The plug of a small rotary valve connects a syringe's 1.5 mm passage, which enters from below on the axis, with any one of three 1.5 mm side passages set 90° apart in one plane. Heights are from that plane: the PEEK body's bore has its floor at -6, is 8 mm wide at -5 and opens 1 in 10 to the body's top at +10; a driver's underside lies at +17.5, from which two 2 mm pins, 5.3 and 6.7 mm to either side of the axis, reach down to +13.5, square to the chosen passage. A spring of 5.5 mm outside, 13.5 mm long when it gives 22 N, fits between driver and plug, and a 21 mm hole in a bracket surrounds the plug; turning takes 190 N mm, the liquid is water, methanol, acetonitrile or ethanol at 3 bar, and 400 plugs are needed yearly.

A plug that seals by its fit alone leaks once it wears, so this one is a taper that the spring keeps pressing home. PTFE turns easily in PEEK and bears the solvents. It is turned, then drilled.

The taper starts at 8 mm and matches the body's. Both its lower end and its 18 mm flange have 1 mm of room below them, and sinking that far makes up 0.1 mm of wear on the diameter. Pressure on the lower end lifts with at most 50 mm² x 0.3 MPa = 15 N, less than the spring's 22 N.

One 1.5 mm hole comes up the axis and meets another from the side. The rest of the surface closes the two ports not in use.

The spring stands in a 6 mm pocket, 12.5 mm deep. The pins enter 2.2 mm holes, loose enough for the plug to centre itself in its taper. Their unequal distances let it go on one way only.

The model, in CadQuery:

```python
"""Selector plug, upright on the z axis. The plane of the side passages, the brief's zero, is at z = 322."""

import cadquery as cq

PORT_Z = 322
SELECTOR_Z = (306, 332)
PLUG_BORE, PLUG_TAPER, PLUG_Z, PLUG_SEAT = 8, 0.1, (317, 338.5), 326  # a spring keeps the plug in its taper
DRIVER_PINS = (-5.3, 6.7)


def plug_radius(z):
    return (PLUG_BORE + PLUG_TAPER * (z - PLUG_Z[0])) / 2


(low, top), neck = PLUG_Z, SELECTOR_Z[1] + 1
plug = (
    cq.Workplane("XZ")
    .polyline([(0, low), (plug_radius(low), low), (plug_radius(neck), neck), (9, neck), (9, top), (3, top), (3, PLUG_SEAT), (0, PLUG_SEAT)])
    .close()
    .revolve(360, (0, 0), (0, 1))
    .copyWorkplane(cq.Workplane("YX", origin=(0, 0, low)))
    .hole(1.5, PORT_Z - low + 0.75)
    .copyWorkplane(cq.Workplane("XZ", origin=(0, -5, PORT_Z)))
    .hole(1.5, 5)
    .copyWorkplane(cq.Workplane("XY", origin=(0, 0, top)))
    .pushPoints([(x, 0) for x in DRIVER_PINS])
    .hole(2.2, 4)
)

result = plug
```
